Hold a 560 g battery pack down in its tray, in a robot that gets carried, tipped and driven about in a car. The pack is 88 mm long, 44 mm wide and 76 mm high and stands on the tray's floor, with a foam pad on top that squeezes to 2 mm. Measure from the middle of its base. One end face has a plug socket between 15.9 and 21.1 mm off centre, which must stay free. The tray's nearest end wall is 63.5 mm away, and an opening above the tray leaves 26 mm to either side. A beam passes 83.5 mm above the tray's floor. The tray can be reached from below when it is off the robot. We build 25 robots a year with one pack each.

The pack has to be held in every direction, since it may lie on its side or upside down. One cross-shaped blank of 1.5 mm 5052-H32 does that. Two legs run down the pack's ends, and two 20 mm ears fold down over its long sides. Legs and ears stand 0.4 mm off the pack, and the top presses on the foam.

The strap is 30 mm wide, so its edge lies 15 mm off centre and misses the socket by 0.9 mm. It is 76 + 2 + 1.5 = 79.5 mm high, 4 mm under the beam. Across the ears it measures 47.8 mm, which passes the opening.

Each leg ends in a 16 mm foot that stops 1.6 mm short of the tray's wall. A clinch nut in each foot takes an M3 screw from below, so nobody has to hold a nut beside the pack.

The part in OpenSCAD (millimetres):

```openscad
// Battery strap.

$fn = 96;
eps = 0.01;

PAIR = [-1, 1];
TRAY_T = 1.5;
BATTERY_L = 88;
BATTERY_W = 44;
BATTERY_H = 76;
PAD_T = 2;
STRAP_W = 30;
STRAP_FLANGE = 16;
STRAP_EAR = 20;
BATTERY_FIT = 0.4;
STRAP_L = BATTERY_L + 2 * (TRAY_T + BATTERY_FIT);
STRAP_SPAN = BATTERY_W + 2 * (TRAY_T + BATTERY_FIT);
STRAP_H = BATTERY_H + PAD_T + TRAY_T;
STRAP_SCREW_X = STRAP_L / 2 + 9;
STRAP_NUT_HOLE = 4.2;

function unit(v) = v / norm(v);
function left(v) = [-v.y, v.x];

// A right-angled corner, entered along a and left along b, rounded to radius r.
function rounded(corner, a, b, r) =
    [for (t = [0 : 360 / $fn : 90]) corner + r * (a * (sin(t) - 1) + b * (1 - cos(t)))];

// The section of a sheet whose one face runs through the corners; the other lies to its left.
// Bends have an inner radius of one thickness.
module bent(corners, thickness) {
    last = len(corners) - 1;
    ways = [for (i = [0 : last - 1]) unit(corners[i + 1] - corners[i])];
    face = [
        corners[0],
        for (i = [1 : last - 1])
            let (a = ways[i - 1], b = ways[i], bend = round(cross(a, b)))
                each rounded(corners[i], a, b, thickness * (3 + bend) / 2),
        corners[last]
    ];
    back = [
        corners[0] + thickness * left(ways[0]),
        for (i = [1 : last - 1])
            let (a = ways[i - 1], b = ways[i], bend = round(cross(a, b)))
                each rounded(corners[i] + thickness * (left(a) + left(b)), a, b, thickness * (3 - bend) / 2),
        corners[last] + thickness * left(ways[last - 1])
    ];
    polygon(concat(face, [for (i = [len(back) - 1 : -1 : 0]) back[i]]));
}

x = STRAP_L / 2;
y = STRAP_SPAN / 2;
top = STRAP_H - TRAY_T;

module strap() {
    difference() {
        union() {
            rotate([90, 0, 0])
                linear_extrude(STRAP_W, center = true)
                    bent([
                        [-x - STRAP_FLANGE, 0], [TRAY_T - x, 0], [TRAY_T - x, top],
                        [x - TRAY_T, top], [x - TRAY_T, 0], [x + STRAP_FLANGE, 0]
                    ], TRAY_T);
            rotate([90, 0, 90])
                linear_extrude(STRAP_W, center = true)
                    bent([
                        [y, STRAP_H - STRAP_EAR], [y, STRAP_H],
                        [-y, STRAP_H], [-y, STRAP_H - STRAP_EAR]
                    ], TRAY_T);
        }
        for (s = PAIR)
            translate([s * STRAP_SCREW_X, 0, -eps])
                cylinder(d = STRAP_NUT_HOLE, h = TRAY_T + 2 * eps);
    }
}

strap();
```
